In a camera head, each of two worm drives has its worm in a block screwed to the frame beside the wheel. A piece between block and frame sets how deep the worm meshes. The fitter picks its thickness for each drive after running in.

- Backlash wanted: 0.03 mm at the wheel's pitch circle; pressure angle 20°.
- Nominal gap between block and frame: 0.5 mm.
- Two M3 screws, 40 mm apart, clamp the block. Measured along the worm from midway between them, the block reaches 28 mm one way and 25 mm the other.
- Across the worm, the two faces overlap from 4 mm on the wheel's side of the screw line to 3 mm beyond it. A cover leaves 4.5 mm beyond that line.
- Worm thrust: 216 N along the block at peak torque.
- Grease, -25 to 60 °C. 240 a year at nominal thickness, plus the other thicknesses.

Thickness is what counts here. With a 20° pressure angle, 0.01 mm more under the block adds 2 × tan 20° × 0.01 = 0.007 mm of backlash. So the part is cut from rolled shim stock, whose thickness is already exact, and neither face is machined. Stainless 304 won't creep under the screws as plastic would, nor rust.

The shim is a strip 48 × 7 mm, 0.5 mm thick at nominal. It supports the block along nearly its whole length, past both screws, so the worm can't tilt. The 7 mm width covers nearly all of the narrow overlap of the faces and leaves 1.8 mm beside each 3.4 mm hole.

Both holes are closed, so the shim can't slip out under the thrust. One laser program cuts every thickness of the set, and tumbling takes off the burr that would falsify the gap. The corners are rounded 1 mm.

CAD program (CadQuery, mm):

```python
"""Mesh shim."""

import cadquery as cq

MESH_SHIM = (48, 7, 0.5)
BLOCK_SCREWS = (40, 0)
CLEAR = {2: 2.4, 3: 3.4, 4: 4.5, 5: 5.5, 6: 6.6, 8: 9}


def grid(dx, dy, about=(0, 0)):
    """The corners of a rectangle, or the ends of a line if one side is 0."""
    return [(about[0] + x, about[1] + y) for x in sorted({-dx / 2, dx / 2}) for y in sorted({-dy / 2, dy / 2})]


shim = (
    cq.Workplane("XY")
    .box(*MESH_SHIM, centered=(True, True, False))
    .edges("|Z")
    .fillet(1)
    .cut(
        cq.Workplane("XY")
        .pushPoints(grid(*BLOCK_SCREWS))
        .circle(CLEAR[3] / 2)
        .extrude(MESH_SHIM[2])
    )
)

result = shim
```
